- Spreads oil on a ceramic pump plunger behind its water seal.
- Datum: the plunger's axis, which is level.
- Plunger: 20 mm in diameter, sliding 18 mm, 950 times a minute.
- Holder: a round pocket 26 mm across and 3 mm deep, with slots 8 mm wide at top and bottom. The holder is 30 mm across outside.
- Oil supply: drops from a hand-oiling hole straight above, in a roof 22 mm over the axis.
- Catch pan: straight below, with its rim 19 mm and its floor 35.5 mm under the axis. Oil that collects there should be used again.
- Some water drips are normal.
- 15,000 a year, as each pump has three.

Oil has to travel from above and from below to a moving surface, with no pressure to drive it. Felt does that by itself, and it is soft on the ceramic.

A single flat piece, 3 mm thick, fills the pocket. Its hole is 19.8 mm, so it touches the plunger all round with a light grip. The ring is 26 mm outside, which leaves a web of 3.1 mm, enough to cut cleanly.

Two tabs, 8 mm wide, pass through the slots. The upper one ends 18 mm above the axis, 3 mm proud of the holder, where drops from the oiling hole land on it. The lower one hangs 32 mm down, 13 mm below the pan's rim and 3.5 mm off its floor, and draws collected oil up again. The outline is cut in one stroke with a steel-rule die.

CAD program (CadQuery, mm):

```python
"""Wick. The plunger's axis is z, and up is -x: the upper tab ends at x = -WICK_TOP."""

import cadquery as cq

LP_SEAL = (20, 26, 6)
WICK_T = 3
WICK_BORE = 19.8
WICK_TAB = 8
WICK_TOP = 18
WICK_FOOT = -32

tab = (
    cq.Workplane("XY")
    .center(-(WICK_TOP + WICK_FOOT) / 2, 0)
    .rect(WICK_TOP - WICK_FOOT, WICK_TAB)
    .extrude(WICK_T)
    .edges("|Z")
    .fillet(1)
)

wick = (
    cq.Workplane("XY")
    .circle(LP_SEAL[1] / 2)
    .extrude(WICK_T)
    .union(tab)
    .faces(">Z")
    .workplane(origin=(0, 0, 0))
    .hole(WICK_BORE)
)

result = wick
```
